Our toy quadcopter has no camera, but its nose should look as if it had one. We need a dark, glossy false lens for it.

The seat is in the chin of the lower frame, which is white ABS. A level bore, 3.8 mm in diameter, runs through a pad 2 mm long, measured along the bore's axis from the seat's face. The face round the bore is a flat of 6.4 mm diameter that looks 16° downward from the bore's axis. Only its upper half is whole: below the axis the chin slopes back behind it, by up to 0.4 mm at the edge. Other parts lie behind the pad, so nothing should stand out there.

The part is fitted once, from the front, before the body is closed, and has to stay on through crashes into walls. It must sit the right way up without a jig. One per aircraft, 200,000 a year.

The seat's own tilt sets the part upright: a disc that is 16° off square to its stem lies flat in one position only. The disc is 6.2 mm across and 1.3 mm thick along the stem (1.25 mm square to its face), with 0.1 mm of play round it. Its upper half bears on the flat, so it is pressed home above its middle; under its lower edge a gap of up to 0.4 mm stays open.

A 3.6 mm stem fills the bore and ends level with the back of the pad. It is cemented there, over a ring of at most π × 3.6 × 1.7 = 19 mm², as the chamfer takes 0.3 mm of the length. The stem is hollow with a 1 mm wall, because a solid one would draw a sink mark into the glossy face. Its end is chamfered to find the bore.

Dark polycarbonate gives the look of glass and takes knocks. It is injection-moulded; the mould opens along the stem and parts aslant under the disc, so the tilt costs no slide.

The part in OpenSCAD (millimetres):

```openscad
// Dummy camera. The stem lies along z, which points forward out of the nose; +y is up in the aircraft.
// The origin is on the stem's axis, in the back of the disc, which lies on the seat's face.

$fn = 96;

WALL = 1;
CAMERA_TILT = 16;
CAMERA_D = 6.2;
CAMERA_H = 1.3;
CAMERA_STEM_D = 3.6;
CAMERA_STEM_L = 2;
eps = 0.01;

// The back of the dummy camera's disc, which looks a little down from its level stem.
// Heights stay along z.
module camera_plane() {
    multmatrix([
        [1, 0, 0, 0],
        [0, cos(CAMERA_TILT), 0, 0],
        [0, sin(CAMERA_TILT), 1, 0],
        [0, 0, 0, 1]
    ])
        children();
}

module cored_stem() {
    stem = CAMERA_STEM_D / 2;
    rotate_extrude()
        polygon([
            [stem, 1],
            [stem, 0.3 - CAMERA_STEM_L],
            [stem - 0.3, -CAMERA_STEM_L],
            [stem - WALL, -CAMERA_STEM_L],
            [stem - WALL - 0.05, 1]
        ]);
}

// A dark disc, aslant on a cored stem.
module dummy_camera() {
    intersection() {
        cored_stem();
        // The stem ends just inside the disc.
        camera_plane()
            translate([0, 0, -2 * CAMERA_STEM_L])
                cylinder(d = CAMERA_D, h = 2 * CAMERA_STEM_L + eps);
    }
    camera_plane()
        cylinder(d = CAMERA_D, h = CAMERA_H);
}

dummy_camera();
```
